The spindle of an optical encoder carries a glass disc whose tracks must run true within a few thousandths of a millimetre. Heights count from the lower face of the lower bearing: a coupling hub with an 8 mm bore and a flat at 3.33 fills the 5.5 below it; two 8 x 16 x 5 bearings, inner rings 10.5 across, lie at 0 to 5 and 6.5 to 11.5, under a 14 mm opening that ends at 12.5; the disc, 1 thick with a 10 mm bore and a flat at 4, rests at 16; a circuit board with a 5.5 hole lies at 24 to 25.6, and up to 6 mm above it is free. The spindle turns at 2000 rpm with hardly any load, must be held from above the board while the coupling is closed, and is made 20,000 times a year.

True running asks for seats cut about one axis: a turned bar of stainless 303, with bearing seat and stub ground.

Both bearings go on from below. The stub is 7.97 mm so that they pass it, and the seat is 8.004 mm so that they sit tight. A 10.4 mm shoulder stops the upper inner ring without touching the outer one, and passes the 14 mm opening.

The disc rests on a 16 mm flange. Its pilot is only 9.8 mm, which leaves 0.1 mm a side. A tight pilot would pass on the errors of the glass bore; with this play the tracks themselves can be centred on the running spindle before the glue cures.

Above the disc a 5 mm neck passes the board with 0.25 mm all round and stands 2.5 mm above it, with a flat to hold. The flats for hub, disc and tip all face one way, so they are milled in one position and set the disc's angle to the coupling.

The model, in build123d:

```python
"""Encoder shaft. The lower face of the lower bearing, from which the brief counts, lies at z = 6."""

from build123d import *

LEAD_IN = 0.5  # chamfer on bores, spigots and shaft ends
SPINDLE_GRIP = 0.004
GLUE_GAP = 0.03  # the stub is this much smaller than the bore of the coupling hub, which is bonded on
BOARD_T = 1.6
STUB_D = 8 - GLUE_GAP
STUB_FLAT = 3.3
FORK_T = 5
FORK_COLLAR_D = 10.4
FORK_COLLAR_H = 0.5
FORK_L = FORK_T + FORK_COLLAR_H
BASE_H = 17.5
SMALL_BEARING = (8, 16, 5)
SMALL_BEARING_GAP = 1.5
SMALL_BEARING_AT = BASE_H - 2 * SMALL_BEARING[2] - SMALL_BEARING_GAP
DISC_T = 1
DISC_BORE = 10
DISC_AT = 22
DISC_FLANGE_D = 16
DISC_FLANGE_T = 1.5
DISC_FLAT, DISC_PLAY = 4, 0.1  # the flat lies at the index; in this play a side the tracks are centred on the running spindle to 0.002 before the glue is cured
SPINDLE_NECK_D = 5
SPINDLE_FLAT = 1.8
SPINDLE_OUT = 2.5
MAIN_BOARD_AT = 30


def outline(*corners, plane=Plane.XY):
    """A face through corners (x, y), or (x, y, radius) where one is rounded."""
    with BuildSketch(plane) as sketch:
        with BuildLine():
            Polyline(*[c[:2] for c in corners], close=True)
        make_face()
        for x, y, radius in (c for c in corners if len(c) > 2):
            fillet(sketch.vertices().sort_by_distance((x, y, 0))[0], radius)
    return sketch.sketch


def half_section(*corners):
    """Corners (radius, z) of a round piece."""
    return outline(*corners, plane=Plane.XZ)


def spindle_bearing_corners():
    """From the coupling's end to the disc's flange."""
    stub, seat, end, flange = STUB_D / 2, (SMALL_BEARING[0] + SPINDLE_GRIP) / 2, SMALL_BEARING_AT - FORK_L, DISC_AT - DISC_FLANGE_T
    return [(stub - LEAD_IN, end), (stub, end + LEAD_IN), (stub, SMALL_BEARING_AT), (seat, SMALL_BEARING_AT), (seat, BASE_H), (FORK_COLLAR_D / 2, BASE_H), (FORK_COLLAR_D / 2, flange), (DISC_FLANGE_D / 2, flange)]


def spindle_disc_corners():
    """From the disc's flange to the tip."""
    pilot, neck, shoulder, tip = DISC_BORE / 2 - DISC_PLAY, SPINDLE_NECK_D / 2, DISC_AT + DISC_T + 1, MAIN_BOARD_AT + BOARD_T + SPINDLE_OUT
    return [(DISC_FLANGE_D / 2, DISC_AT), (pilot, DISC_AT), (pilot, shoulder - LEAD_IN), (pilot - LEAD_IN, shoulder), (neck, shoulder), (neck, tip - LEAD_IN), (neck - LEAD_IN, tip)]


def spindle_flats():
    """For hub, disc and tip, all facing one way: distance from the axis, from z, to z."""
    shoulder, tip = spindle_disc_corners()[3][1], spindle_disc_corners()[-1][1]
    return [(STUB_FLAT, SMALL_BEARING_AT - FORK_L, SMALL_BEARING_AT), (DISC_FLAT - DISC_PLAY, DISC_AT, shoulder), (SPINDLE_FLAT, tip - SPINDLE_OUT, tip)]


corners = [*spindle_bearing_corners(), *spindle_disc_corners()]
with BuildPart() as shaft:
    revolve(half_section((0, corners[0][1]), *corners, (0, corners[-1][1])), Axis.Z)
    for flat, start, end in spindle_flats():
        with Locations((flat, 0, start)):
            Box(DISC_BORE, DISC_BORE, end - start, align=(Align.MIN, Align.CENTER, Align.MIN), mode=Mode.SUBTRACT)

result = shaft.part
```
